- Closes the front of an electrical cabinet on a machine that is hosed down daily, and takes all of that side's cable entries.
- Datum: bottom middle of its outer face.
- It is welded to a sheet-steel trough 400 mm wide outside. The trough's top flanges lie 220 mm up and reach 216 mm to each side.
- A foam gasket lies on the finished rim. Along the front it is 10 mm wide, outward from the face, and it runs out to the flanges' ends.
- Entries: six sockets and five cable glands, all with M20 threads and lock nuts 26 mm across flats. Plugs are screwed on by hand.
- Two cable clips share one M5 screw in the middle, 15 mm up. There is no access behind it for a spanner.
- 300 a year.

The front must give the gasket an unbroken rim and leave room for fingers round eleven fittings. I cut it by laser from 1.2 mm DC01 and bend its top edge outward into a 10 mm flange. The face and its bend are 400 mm wide. Only the flange runs on to 432, to reach the trough's flanges at the corners. There it stays flat and ends 1.2 mm behind the outer face, so it butts square against them at full thickness. The bend is rounded to 2.4 mm outside. Carried on to the corners, it would leave a gap across the gasket's seat, 2.4 mm wide at the top and 0.3 mm at the bottom, and water would get in under the gasket. A relief 1.2 mm wide and 3 mm long parts each flat end from the bend. The closed seam fills it too, and is ground flush with the rim before the powder coat.

The entries are 20.2 mm holes in two rows. Six sockets sit 155 mm up and five glands 100 mm up, all at 60 mm pitch. A lock nut measures 30 mm over its corners. That leaves 30 mm between neighbours and 25 between the rows.

The clips' screw goes into a clinch nut, pressed into a 6.4 mm hole, so nobody has to hold it from behind. The laser cuts every hole in the one pass. The sheet is welded in with closed seams and powder coated with the cabinet.

CAD program (CadQuery, mm):

```python
"""Cabinet front."""

import cadquery as cq

SIDES = (-1, 1)
SHEET, SHEET_R = 1.2, 1.2
TUBE = 30
CLIP_CLINCH_HOLE = 6.4
SIDE_RAIL_Z = 705
HALF = TUBE / 2
LOOP_CLIP_Z = (735, 515)
CABINET_X = 200
CABINET_Z = (SIDE_RAIL_Z + HALF, 940)
SOCKETS = [(x, 875) for x in range(-150, 151, 60)]
GLANDS = [(x, 820) for x in range(-150, 91, 60)]
PORT_HOLE = 20.2
CABINET_FLANGE_X = 216
CABINET_END_FLANGE = 10
CORNER_RELIEF = (1.2, 3)  # width and length, at each end of the bend; the seam fills it


def holes(d, places):
    """Cutters through the sheet at places (x, z)."""
    return cq.Workplane("XZ").pushPoints(places).circle(d / 2).extrude(3, both=True)


CABINET_H = CABINET_Z[1] - CABINET_Z[0]
top = CABINET_H - SHEET
bend = top - SHEET_R

# origin at the foot of its outer face
front = (
    cq.Workplane("YZ")
    .moveTo(-CABINET_END_FLANGE, top)
    .lineTo(-SHEET_R, top)
    .tangentArcPoint((0, bend), relative=False)
    .lineTo(0, 0)
    .lineTo(SHEET, 0)
    .lineTo(SHEET, bend)
    .tangentArcPoint((-SHEET_R, CABINET_H), relative=False)
    .lineTo(-CABINET_END_FLANGE, CABINET_H)
    .close()
    .extrude(CABINET_X, both=True)
)

# beyond the bend the flange runs on flat, to butt against the trough's
flange = cq.Workplane("XY", origin=(0, 0, top))
front = front.union(
    flange.pushPoints([(s * (CABINET_X + CABINET_FLANGE_X) / 2, (SHEET - CABINET_END_FLANGE) / 2) for s in SIDES])
    .rect(CABINET_FLANGE_X - CABINET_X, CABINET_END_FLANGE + SHEET)
    .extrude(SHEET)
)
front = front.cut(
    flange.pushPoints([(s * (CABINET_X + CORNER_RELIEF[0] / 2), SHEET - CORNER_RELIEF[1] / 2) for s in SIDES])
    .rect(*CORNER_RELIEF)
    .extrude(SHEET)
)

front = front.cut(holes(PORT_HOLE, [(x, z - CABINET_Z[0]) for x, z in SOCKETS + GLANDS]))
front = front.cut(holes(CLIP_CLINCH_HOLE, [(0, LOOP_CLIP_Z[0] - CABINET_Z[0])]))

result = front
```
